A stovetop kettle pours through a curved spout made as two mirrored halves that meet, watertight, in the kettle's vertical middle plane. Design the right half. Measure from the kettle's axis and the stove.

- The root closes on a nearly upright round wall, radius 118 mm at 33 mm up and 120.5 mm at 92 mm up.
- It must enclose a group of holes in the wall that reaches 26 mm from a centre 68 mm up.
- A handle bracket sits above; stay below 130 mm at the wall.
- The kettle's rim is at 157.5 mm, and a brim-full kettle must not run out of the spout.
- The whole spout reaches no more than 135 mm beyond the wall and 210 mm up.
- Its passage is nowhere tighter than a 15 mm bore.
- It carries boiling water, is food-safe and uncoated, and is welded to an aluminium wall.

Yearly need: 20,000 right halves.

Parting in the middle plane makes each half an open shell of half-round sections with no undercut, so it can be pressed. It is aluminium 3003, 1.2 mm thick, to weld to the wall. The root is deep for its width, so the half is drawn part way, annealed, drawn to depth and trimmed.

The outside tapers from about 68 mm across at the wall to about 25 mm at the mouth, which gathers the stream. The narrowest closed section still has about 390 mm², against 177 mm² for a 15 mm bore.

The lip stands 167 mm up, 9.5 mm above the kettle's rim, and 100 mm out from the wall. The hood stops about 20 mm short of it, leaving a narrow lower lip for the water to leave from.

The root edge follows the wall's curve. The seam edge stops 0.07 mm short of the middle plane, so the two halves leave a 0.14 mm gap for the weld to fill.

CAD program (CadQuery, mm):

```python
"""Spout right."""

import math
import cadquery as cq

BODY_R = 120.5
ROOT_Z = 68
SPOUT = [(-112, ROOT_Z, 35, 0), (-127, 69.5, 31.5, 16), (-140.5, 75.5, 28.5, 36), (-150.5, 86, 25, 56),
         (-156.5, 99.5, 22, 72), (-160, 114, 19, 77), (-163.5, 129, 17, 77), (-167, 143.5, 15.5, 72),
         (-173, 157, 15, 55), (-183.5, 167.5, 13.5, 33), (-196.5, 173.5, 12.5, 16), (-210, 176.5, 12, 9),
         (-223, 178, 11.5, 5)]
HOOD, NOTCH, LIP = (-200, 190), (-199, 174), (-220.5, 167)  # the cut of the mouth
SADDLE = [(-118.4, 30), (-118.2, 35), (-116.4, 48), (-115.8, 66), (-117.6, 85), (-120.3, 98), (-120.3, 106)]  # on the wall
SPOUT_T, SEAM_GAP = 1.2, 0.14  # the sheet, and the root gap that the weld fills


def spout_sections():
    """The plane and the radius of each section; a plane's x points across the kettle."""
    return [(cq.Plane(origin=(x, 0, z), xDir=(0, 1, 0),
                      normal=(-math.cos(math.radians(rise)), 0, math.sin(math.radians(rise)))), radius)
            for x, z, radius, rise in SPOUT]


def half_ring(plane, radius):
    """The outline of half the sheet's section, clear of the seam."""
    seam = SEAM_GAP / 2
    inner = radius - SPOUT_T
    outer_y = math.sqrt(radius**2 - seam**2)
    inner_y = math.sqrt(inner**2 - seam**2)
    return (
        cq.Workplane(plane)
        .moveTo(seam, -outer_y)
        .threePointArc((radius, 0), (seam, outer_y))
        .lineTo(seam, inner_y)
        .threePointArc((inner, 0), (seam, -inner_y))
        .close()
        .val()
    )


def make_spout_right():
    half = cq.Workplane(obj=cq.Solid.makeLoft([half_ring(plane, radius) for plane, radius in spout_sections()]))

    # notched mouth, and the root that sits on the wall
    mouth = (
        cq.Workplane("XZ")
        .polyline([HOOD, (LIP[0] - 10, HOOD[1]), (LIP[0] - 10, LIP[1] - 5), (LIP[0], LIP[1] - 5), LIP, NOTCH])
        .close()
        .extrude(BODY_R, both=True)
    )
    root = (
        cq.Workplane("XZ")
        .moveTo(*SADDLE[0])
        .spline(SADDLE[1:], includeCurrent=True)
        .lineTo(0, ROOT_Z)
        .close()
        .extrude(BODY_R, both=True)
    )
    return half.cut(mouth).cut(root)


result = make_spout_right()
```
